This gear turns the crankshaft of a mock engine on a toy truck, through the wall of the gear case. 60,000 are needed each year.

Datum: the wall's inner face, with x into the case. A 10-tooth pinion, module 0.5, shifted +0.3, 20°, drives it from 11 mm below at 3.4 to 1; its teeth span x 0.15 to 4.1. A 2 mm knurled steel shaft on the gear's axis starts at x -0.5, runs back into the case and must turn with the gear. Another gear's pinion, loose on that shaft, begins at x 3.4.

On the engine's side a 5 mm bearing hole runs from x 0 to -4.6. The crankshaft ends there in a tongue, 2.6 x 1.4 mm, which reaches in to x -1.4 and is pushed in blind. The clear radius in the case is 9.6 mm. It runs dry at 131 rpm; a jammed crank puts up to 9 mN m on it.

The gear has to be wheel, journal and coupling at once, and acetal does all three dry. The wheel has 34 teeth, shifted -0.3 to match the pinion at 11 mm, and is 1.5 mm thick.

A long hub, 4.8 mm across, runs in the 5 mm hole and reaches nearly to its outer end. It tapers by 0.6° so that it leaves the mould. Its end has a slot just under 0.1 mm clear of the tongue on every side, with a flared mouth because the crank goes in blind. A slot also lets the crank be pulled off again.

From the other end a 1.96 mm bore takes 3.8 mm of the shaft and presses on its knurl. A 6 mm shoulder faces the wall with 0.15 mm of play. The gate sits in a dimple of the web, clear of the thrust faces. A jam at 9 mN m loads the teeth with about 1.1 N.

CAD program (build123d, mm):

```python
"""Crank gear. Its long hub runs in the gear case's wall, and has a slot for the crankshaft's tongue.

z is the brief's x plus 19: the wall's inner face is at z = 19, and z runs into the case.
"""

from math import acos, cos, degrees, pi, radians, sin, tan
from build123d import *

DRAFT = 1
WALL = 1
GRIP = 0.04
LEAD_IN = 0.3
SHAFT_D = 2
RAMP = 30  # degrees from the axis, flare of the slot's mouth
GATE_R, GATE_DIMPLE = 4.5, 0.35  # gears are gated clear of their thrust faces
PRESSURE = 20
SHIFT = 0.3
TOOTH = (0.85, 1.25, 0.06)  # addendum and dedendum in modules, and mm of backlash off each tooth
TOWER_MODULE = 0.5
LARGE_TEETH = 34
THRUST = 0.15  # end play at each hub
WHEEL_X0, WHEEL_X1, HUB_X1 = 19.5, 21, 22.3  # shaft wheels
CRANK_SHAFT_X = 18.5
TOWER_X0 = 18
HUB_D = 4.8
BANK_X = -2.5
BANK_L = 33.5
TONGUE_W = 2.6
TONGUE_T = 1.4
ENGINE_X1 = BANK_X + BANK_L / 2
CUT = Mode.SUBTRACT


def outline(*corners):
    """A polygon through (a, b), or (a, b, radius) where a corner is rounded."""
    clockwise = sum(a[0] * b[1] - a[1] * b[0] for a, b in zip(corners, corners[1:] + corners[:1])) < 0
    with BuildSketch() as sketch:
        Polygon(*[c[:2] for c in corners[:: -1 if clockwise else 1]], align=None)
        for corner in corners:
            if len(corner) == 3:
                fillet(sketch.vertices().sort_by_distance(corner[:2])[0], corner[2])
    return sketch.sketch


def slab(a0, a1, b0, b1, radius=0):
    return outline(*[(a, b, radius) if radius else (a, b) for a, b in ((a0, b0), (a1, b0), (a1, b1), (a0, b1))])


def discs(d, *centres):
    with BuildSketch() as sketch:
        with Locations(*(centres or [(0, 0)])):
            Circle(d / 2)
    return sketch.sketch


def polar(r, angle, centre=(0, 0)):
    return centre[0] + r * cos(radians(angle)), centre[1] + r * sin(radians(angle))


def level(z):
    return Plane.XY.offset(z)


def along(direction, x=0, y=0, z=0):
    return Plane((x, y, z), z_dir=direction)


def pad(plane, sketch, height, mode=Mode.ADD, taper=DRAFT):
    """A pad or pocket that narrows away from its plane; a negative height grows behind the plane."""
    with BuildPart() as feature:
        extrude(sketch, abs(height), dir=(0, 0, 1))
        draft(feature.faces().filter_by(Plane.XY, reverse=True), Plane.XY, taper)
        if height < 0:
            mirror(about=Plane.XY, mode=Mode.REPLACE)
    add(plane * feature.part, mode=mode)


def prism(plane, sketch, height, mode=Mode.ADD):
    extrude((plane * sketch).faces(), height, dir=plane.z_dir, mode=mode)


def turned(profile, plane=Plane.XY, mode=Mode.ADD, arc=360):
    """A profile of (radius, height) revolved about the plane's normal."""
    revolve((plane.location * (Plane.XZ * outline(*profile))).faces(), Axis(plane.origin, plane.z_dir), arc, mode=mode)


def socket(plane, d, depth):
    """A hole with a lead-in, sunk along the plane's normal."""
    turned([(0, 0), (d / 2 + LEAD_IN / 2, 0), (d / 2, LEAD_IN), (d / 2, depth), (0, depth)], plane, CUT)


def spur(module, teeth, shift, phase=0, tooth=TOOTH):
    """Involute teeth, the first one on +x unless turned by phase teeth."""
    addendum, dedendum, backlash = tooth
    pitch_r = module * teeth / 2
    base_r = pitch_r * cos(radians(PRESSURE))
    root_r, tip_r = pitch_r + module * (shift - dedendum), pitch_r + module * (shift + addendum)
    involute = lambda angle: tan(angle) - angle
    at_base = (module * (pi / 2 + 2 * shift * tan(radians(PRESSURE))) - backlash) / (2 * pitch_r) + involute(radians(PRESSURE))
    half = lambda r: degrees(at_base - involute(acos(min(1, base_r / r))))
    start_r = base_r if base_r > root_r + 0.1 else root_r
    flank = (start_r, (start_r + tip_r) / 2, tip_r)
    step = 360 / teeth
    with BuildSketch() as sketch:
        with BuildLine():
            for middle in [(k + phase) * step for k in range(teeth)]:
                for way in (-1, 1):
                    ThreePointArc(*[polar(r, middle + way * half(r)) for r in flank])
                    if start_r > root_r:
                        Line(*[polar(r, middle + way * half(start_r)) for r in (root_r, start_r)])
                Line(polar(tip_r, middle - half(tip_r)), polar(tip_r, middle + half(tip_r)))
                Line(polar(root_r, middle + half(start_r)), polar(root_r, middle + step - half(start_r)))
        make_face()
    return sketch.sketch


def gate_dimple(z):
    turned([(0, 0), (1.2, 0), (0.9, GATE_DIMPLE), (0, GATE_DIMPLE)], along((0, 0, -1), GATE_R, 0, z), CUT)


HUB_X0 = TOWER_X0 + WALL + THRUST


def shaft_wheel():
    prism(level(WHEEL_X0), spur(TOWER_MODULE, LARGE_TEETH, -SHIFT), WHEEL_X1 - WHEEL_X0)
    prism(level(HUB_X0), discs(6), WHEEL_X0 - HUB_X0)
    prism(level(WHEEL_X1), discs(HUB_D), HUB_X1 - WHEEL_X1)


nose = ENGINE_X1 + 0.3
with BuildPart() as gear:
    shaft_wheel()
    gate_dimple(WHEEL_X1)
    pad(level(HUB_X0), discs(HUB_D), nose - HUB_X0, taper=0.6)
    socket(along((0, 0, -1), z=HUB_X1), SHAFT_D - GRIP, HUB_X1 - CRANK_SHAFT_X)
    pad(level(nose), slab(-TONGUE_W / 2 - 0.1, TONGUE_W / 2 + 0.1, -TONGUE_T / 2 - 0.1, TONGUE_T / 2 + 0.1), CRANK_SHAFT_X - nose, CUT, 0.6)
    pad(level(nose), slab(-TONGUE_W / 2 - 0.3, TONGUE_W / 2 + 0.3, -TONGUE_T / 2 - 0.4, TONGUE_T / 2 + 0.4), 0.55, CUT, RAMP)

result = gear.part
```
